- The user turns this piece by hand to focus an engraver's laser; it carries the lens.
- Datum: the lower face of the sleeve above it, up positive, one axis.
- Sleeve: M9 x 0.5 female thread, 7 mm deep, with a 14 mm collar at 0.
- Focus movement: 1 mm up to a stop, 2 mm down.
- Spring: 7.1 mm inside, 8.1 mm outside, pressing on the barrel's top at +4.
- Lens: 10 mm diameter, 2 mm thick at its flat rim, upper rim at -2. The lower side bulges 1.45 mm.
- Retainer: brass ring, M12 x 0.5, 3 mm long, screwed up from below against the rim.
- A plate behind limits the radius to 16 mm.
- Stray blue light must not be reflected; smoke is about.
- 3,000 a year.

Thread, lens seat and grip share one axis, so they are one turned piece in 6061-T6. Black anodising keeps stray light down.

The male thread is 4 mm long. With the lens 2 mm down, about 1.7 mm is still engaged, or more than three turns. The bore is 7 mm, which leaves the spring a rim to stand on and 0.65 mm of wall at the 8.3 mm thread relief.

The ring is 16 mm across and 6.5 mm long, and gets a knurl for the fingers. Its top face lies 1 mm below the sleeve's collar, so it is also the upper stop.

The lens drops into a 10.1 mm pocket only 0.5 mm deep, which centres it. Below that the retainer's M12 thread runs up to -3.25, 0.75 mm past the lens's lower rim. The retainer then comes tight on the glass and not on the end of the thread. Seat and thread are cut in one chucking.

CAD program (CadQuery, mm):

```python
"""Lens barrel. Focus ring and threaded barrel are one piece, and the lens lies in the ring; the knurl is cut but not drawn"""

import cadquery as cq

LENS_M, LENS_PITCH, BARREL_TOP, BARREL_BORE, RELIEF_D = 9, 0.5, 4, 7, 8.3
LENS_SEAT = -2
POCKET_D = 10.1
POCKET_L = 0.5
RETAINER_M = 12
RETAINER_TAP = 4.25
RING_D, RING_L, RING_GAP, BREAK = 16, 6.5, 1, 0.3

depth = RING_GAP + RING_L + LENS_SEAT
barrel = (
    cq.Workplane("XY", origin=(0, 0, -RING_GAP))
    .circle(RING_D / 2)
    .extrude(-RING_L)
    .edges("%CIRCLE")
    .chamfer(BREAK)
    .faces(">Z")
    .workplane()
    .circle(RELIEF_D / 2)
    .extrude(RING_GAP)
    .faces(">Z")
    .workplane()
    .circle(LENS_M / 2)
    .extrude(BARREL_TOP)
    .edges(">Z")
    .chamfer(BREAK)
)
barrel = barrel.faces("<Z").workplane().cboreHole(BARREL_BORE, POCKET_D, depth)
barrel = barrel.faces("<Z").workplane().hole(RETAINER_M - LENS_PITCH, depth - POCKET_L)
barrel = barrel.faces("<Z").workplane().hole(RETAINER_M, RETAINER_TAP)  # M12 x 0.5

result = barrel
```
